A T-shaped 868 MHz control aerial has to hang under the tail of a drone and keep its direction despite vibration and knocks. It has a rubber stalk 5 mm thick and 23 mm long, which points level and forward and is pushed in by hand from behind. Two M3 screws, 20 mm apart, come up from below through the aluminium frame plate; their midpoint on the plate's underside is the datum, and the plate ends 7 mm behind it. The stalk's axis runs 7.5 mm below the datum. The aerial's two arms cross that axis 15 mm behind the datum and are 4.4 mm thick at the root. Seen from behind, the right one rises at 27° and the left one drops at 19°. The aerial weighs 4 g and should have no metal close round it. Annual quantity: 200.

Two things can go wrong: the stalk slips out, or the aerial turns. Each gets its own feature.

The bore is 5 mm, the size of the stalk, and two ring-shaped barbs narrow it by 0.3 mm a side. Rubber gives way to them as it goes in, and they hold it against pulling out. The rear edge is flared by 0.5 mm to start the stalk.

At the back, a 4.5 mm slot takes the root of each arm at its own angle. The slots are 5.7 mm deep, so a knock on an arm is taken by their walls and not by friction on the stalk.

The body is 13 mm wide and as long as the stalk. Ahead of the slots, at least 4 mm of plastic surrounds the bore. Two ears, 4 mm thick, spread to 29 mm under the plate for the screws.

PETG adds no metal round the aerial. The aluminium plate stays close all the same: its edge is 8 mm ahead of the arms' axis. The aerial's match has to be measured on the drone before the series is made; if the plate pulls it off 868 MHz, the arms must sit further back. I print it solid with the bore upright, so that the barbs come out as round layers.

The part in FreeCAD (millimetres):

```python
"""Dipole clip. Hangs on the two M3 screws under the frame plate. The origin is the drone's: the datum lies at (0, -116, 58), with y forward and z up. Barbs grip the dipole's stalk, and a slot takes the root of each arm, so that it can't turn"""

import FreeCAD as App
import Part
from FreeCAD import Vector

HOVER = 23.5  # height of the underside of the radio module, which hangs below the plate
M3_CLEAR = 3.4
TAIL_POST = (10, -116)
BODY_TAIL = -123
SPACER_H = 12.5
MODULE_H = 22
LID_Z = HOVER + MODULE_H
MIDDLE_Z = LID_Z + SPACER_H
DIPOLE_Y = -131
DIPOLE_Z = HOVER + 27
DIPOLE_HUB = 5
DIPOLE_ROOT = 4.4
DIPOLE_ANGLES = (27, 199)
CLIP_W, CLIP_L, CLIP_EAR = 13, 23, 4
BARB = 0.3  # holds the rubber stalk
POSTS = [(s * TAIL_POST[0], TAIL_POST[1]) for s in (-1, 1)]


def through(shape, points, d):
    """Holes right through the piece in hand."""
    return shape.cut([Part.makeCylinder(d / 2, 200, Vector(x, y, -100)) for x, y in points])


x, top, r, front = TAIL_POST[0] + 4.5, MIDDLE_Z, DIPOLE_HUB / 2, TAIL_POST[1] + 4.5
barbs = [point for z in (3, 7) for point in ((r, z), (r - BARB, z + 0.3), (r - BARB, z + 1), (r, z + 2.5))]
profile = [(0, 0), (r, 0), *barbs, (r, CLIP_L - 0.5), (r + 0.5, CLIP_L), (0, CLIP_L), (0, 0)]
section = Part.Face(Part.makePolygon([Vector(radius, 0, z) for radius, z in profile]))
bore = section.revolve(Vector(0, 0, 0), Vector(0, 0, 1), 360)
bore.rotate(Vector(0, 0, 0), Vector(1, 0, 0), 90)
bore.translate(Vector(0, front, DIPOLE_Z))

bottom = DIPOLE_Z - 7
body = Part.makeBox(CLIP_W, CLIP_L, top - bottom, Vector(-CLIP_W / 2, front - CLIP_L, bottom))
lower_edges = [
    e for e in body.Edges
    if abs(e.CenterOfMass.z - bottom) < 0.01 and abs(abs(e.CenterOfMass.x) - CLIP_W / 2) < 0.01
]
body = body.makeFillet(2, lower_edges)
ears = Part.makeBox(2 * x, front - BODY_TAIL, CLIP_EAR, Vector(-x, BODY_TAIL, top - CLIP_EAR))
clip = body.fuse(ears).removeSplitter()
clip = through(clip, POSTS, M3_CLEAR)
clip = clip.cut(bore)
for angle in DIPOLE_ANGLES:
    slot_w = DIPOLE_ROOT + 0.1
    slot = Part.makeBox(CLIP_W, CLIP_L, slot_w, Vector(0, -CLIP_L, -slot_w / 2))
    slot.rotate(Vector(0, 0, 0), Vector(0, 1, 0), -angle)
    slot.translate(Vector(0, DIPOLE_Y + DIPOLE_ROOT / 2, DIPOLE_Z))
    clip = clip.cut(slot)

result = clip.removeSplitter()
Part.show(result)
```
